- Cylinder and guide of a small air hammer that marks steel, at up to 210 strokes a second.
- Datum: its top face, which seats on a step in the socket. Depths run downward.
- Socket: 23 mm bore, then M24 x 1 from 17 to 30 deep, where it ends.
- A 16.15 mm spigot with an O-ring reaches 7 deep into the bore and brings air at 0.6 MPa.
- Piston head: hardened steel, 16.21 mm across, 6 long, crown at 8 deep when at rest, edges broken by 0.5. It travels 11. The air must be let go after 2 mm of travel, with the head guided to the end.
- Return spring, 12 mm across, standing on a 12 x 3 rubber washer whose top is 46 deep.
- Marking pin: 3 mm, its tip 77.5 deep at rest.
- A missed blow loads the washer with about 400 N.
- Removed with a spanner when the pin is worn. 600 a year.

Hardened steel will run up and down in this part for its whole life, so I choose free-cutting brass, which runs well against steel and turns and reams cleanly.

The 16.25 mm bore leaves the piston 0.04 mm. From 10.5 deep, three flutes open beside the head, which its edge reaches after 2 mm of travel. The lands between them keep 40% of the bore, about 7 mm each, so the head stays guided. The flutes leave a wall of 1.35 mm. Air then leaves by two 3 mm vents, 37 deep.

Below, a 12.5 mm bore holds spring and washer, and its floor at 49 takes the missed blow. The last 18 mm are a 3.05 mm guide for the pin. The outside tapers to 7 mm, so the fitter can see the tip.

Two flats, 17 mm apart, take the spanner. Tightened to 6 N m, the M24 x 1 thread clamps with about 1.2 kN, three times the blow.

CAD program (CadQuery, mm):

```python
"""Stylus nose, tip down. The origin lies on its axis, 38 above its top face, so every depth here is 38 more than one measured from that face."""

import cadquery as cq

SOCKET_END = 68
NOSE_TOP = 38
NOSE_THREAD = 24
NOSE_THREAD_L = 11
PILOT_D = 22.7
NOSE_D, NOSE_STEP, CONE_D, CONE_START, NOSE_TIP_D, NOSE_END, NOSE_FLATS, NOSE_FLATS_H = 19, 86, 17, 89, 7, 105, 17, 6
BORE_D = 16.25
BORE_END = 65
SPRING_BORE = 12.5
SPRING_SEAT = 84
BUFFER_T = 3
FLUTES, FLUTE_D, FLUTE_CIRCLE, FLUTE_TOP = 3, 10, 10, 48.5  # after 2 of its stroke the air passes the piston by these; the lands between them guide it to the end
VENT_D, VENT_DEPTH, GUIDE_D = 3, 75, 3.05  # reamed for the bought 3 h6 pin
GUIDE_TOP = SPRING_SEAT + BUFFER_T
NOSE_SHOULDER = SOCKET_END - 1
LEAD_IN = 0.5


def half_section(*points):
    """Radius and height of a turned piece."""
    return cq.Workplane("XZ").polyline(points).close()


bore, pilot, thread, shoulder = BORE_D / 2, PILOT_D / 2, NOSE_THREAD / 2, NOSE_SHOULDER
nose = half_section(
    (bore + LEAD_IN, -NOSE_TOP),
    (pilot - LEAD_IN, -NOSE_TOP),
    (pilot, -NOSE_TOP - LEAD_IN),
    (pilot, NOSE_THREAD_L - shoulder),
    (thread, NOSE_THREAD_L - shoulder - thread + pilot),
    (thread, -shoulder),
    (NOSE_D / 2, -shoulder),
    (NOSE_D / 2, -NOSE_STEP),
    (CONE_D / 2, -NOSE_STEP),
    (CONE_D / 2, -CONE_START),
    (NOSE_TIP_D / 2, -NOSE_END),
    (GUIDE_D / 2, -NOSE_END),
    (GUIDE_D / 2, -GUIDE_TOP),
    (SPRING_BORE / 2, -GUIDE_TOP),
    (SPRING_BORE / 2, -BORE_END),
    (bore, -BORE_END),
    (bore, -NOSE_TOP - 3 * LEAD_IN),
).revolve(360, (0, 0, 0), (0, 1, 0))

flute = (
    cq.Workplane("XY", origin=(0, 0, -BORE_END))
    .moveTo(FLUTE_CIRCLE / 2, 0)
    .circle(FLUTE_D / 2)
    .extrude(BORE_END - FLUTE_TOP)
)
for i in range(FLUTES):
    nose = nose.cut(flute.rotate((0, 0, 0), (0, 0, 1), i * 360 / FLUTES))

flats = (
    cq.Workplane("XY", origin=(0, 0, -NOSE_STEP))
    .pushPoints([(side * (NOSE_FLATS / 2 + 1), 0) for side in (-1, 1)])
    .rect(2, NOSE_D)
    .extrude(NOSE_FLATS_H)
)
vent = (
    cq.Workplane("YZ", origin=(0, 0, -VENT_DEPTH))
    .circle(VENT_D / 2)
    .extrude((NOSE_D + 2) / 2, both=True)
)

result = nose.cut(flats).cut(vent)
```
